Line, neutral and earth of a car's charging connector each need a socket that grips the car's pin and joins it to the cable. Origin: the shoulder in the insulator on which the socket seats; distances run forwards, towards the car, unless stated; mm.

- Pin: 6.0 diameter, entering from the front. 4,000 matings, with low force: the whole connector may take 100 N.
- Insulator: a bore 9.4 wide at its front end, 28.8 ahead of the shoulder, widening to 10.0 near the shoulder.
- An O-ring, 7.5 bore and 1.5 cord, seals the socket in that bore, centred 1.7 ahead of the shoulder.
- Behind the shoulder, a sleeve with a 5.9 hole and 11 across presses the socket forwards. It bears 2 behind the shoulder.
- Cable: a 6 mm² stranded copper core, crimped on 20 behind the shoulder at most.
- 32 A continuous, surroundings up to 90 °C.
- 60,000 a year.

The socket has to conduct and to spring for 4,000 matings. Phosphor bronze does both, and silver plating keeps the contact resistance low. Every feature is round except the slits, so it is turned from bar and then slit.

Two crossed slits, 0.8 wide and 23 deep, make four fingers. The mouth is bored 5.8 for the 6.0 pin, so each finger springs 0.1. Behind a 3 mm land the bore opens to 6.2, and the pin is touched only at the mouth, where the fingers are softest.

The fingers' section is about 29 mm², or 32 / 29 = 1.1 A/mm². The tightest metal is the crimp barrel, 5.6 outside and 3.6 inside: 14.5 mm², 2.2 A/mm².

The body is 9 across. A groove 7.5 across and 2 wide holds the O-ring; in a bore of about 10 it squeezes the 1.5 cord by some 17 %. A collar 12 across and 2 thick is trapped between shoulder and sleeve.

The part in build123d (millimetres):

```python
"""Power contact. Its mouth is z = 0 and z runs backwards, to the cable; the insulator's shoulder is at z = 28.5.
WELL_DEPTH, CHAMBER_Z, O_RING_Z and SOCKET_END count from a plane 10 ahead of the mouth."""

from math import radians, tan
from build123d import *

WALL = 3
BARREL_D = 5.6
BARREL_BORE = 3.6
WELL_DEPTH = 35.5
POWER_SOCKET = dict(tube=13.8, pin=6, front=10, mouth=5.8, bore=6.2, relief=22, depth=24, body=9, ring=7.5, collar=12, barrel=BARREL_D, core=BARREL_BORE, slit=0.8)
SOCKET_END, LAND, LEAD_IN, COLLAR_T, CRIMP_L = 56, 3, 0.4, 2, 8
O_RING_Z = 36.8
O_GROOVE = 2
CHAMBER_Z = WELL_DEPTH + WALL
UP = (Align.CENTER, Align.CENTER, Align.MIN)


def socket(front, mouth, bore, relief, depth, body, ring, collar, barrel, core, slit, **_):
    """A crimp contact with four fingers, which touch the car's pin only at their mouth, and a groove for its O-ring."""
    seat, length, groove = CHAMBER_Z - front, SOCKET_END - front, O_RING_Z - O_GROOVE / 2 - front
    point = lambda d: d / 2 * tan(radians(20))
    inside = [(0, depth + point(mouth)), (mouth, depth), (mouth, relief), (bore, relief - 1), (bore, LAND + 1), (mouth, LAND), (mouth, LEAD_IN), (mouth + 2 * LEAD_IN, 0)]
    outside = [(body, 0), (body, groove), (ring, groove), (ring, groove + O_GROOVE), (body, groove + O_GROOVE), (body, seat),
               (collar, seat), (collar, seat + COLLAR_T), (barrel, seat + COLLAR_T), (barrel, length)]
    crimp = [(core, length), (core, length - CRIMP_L), (0, length - CRIMP_L - point(core))]
    with BuildPart() as contact:
        with BuildSketch(Plane.XZ):
            Polygon(*[(d / 2, z) for d, z in inside + outside + crimp], align=None)
        revolve()
        Box(slit, collar, depth - 1, align=UP, mode=Mode.SUBTRACT)
        Box(collar, slit, depth - 1, align=UP, mode=Mode.SUBTRACT)
    return contact.part


result = socket(**POWER_SOCKET)
```
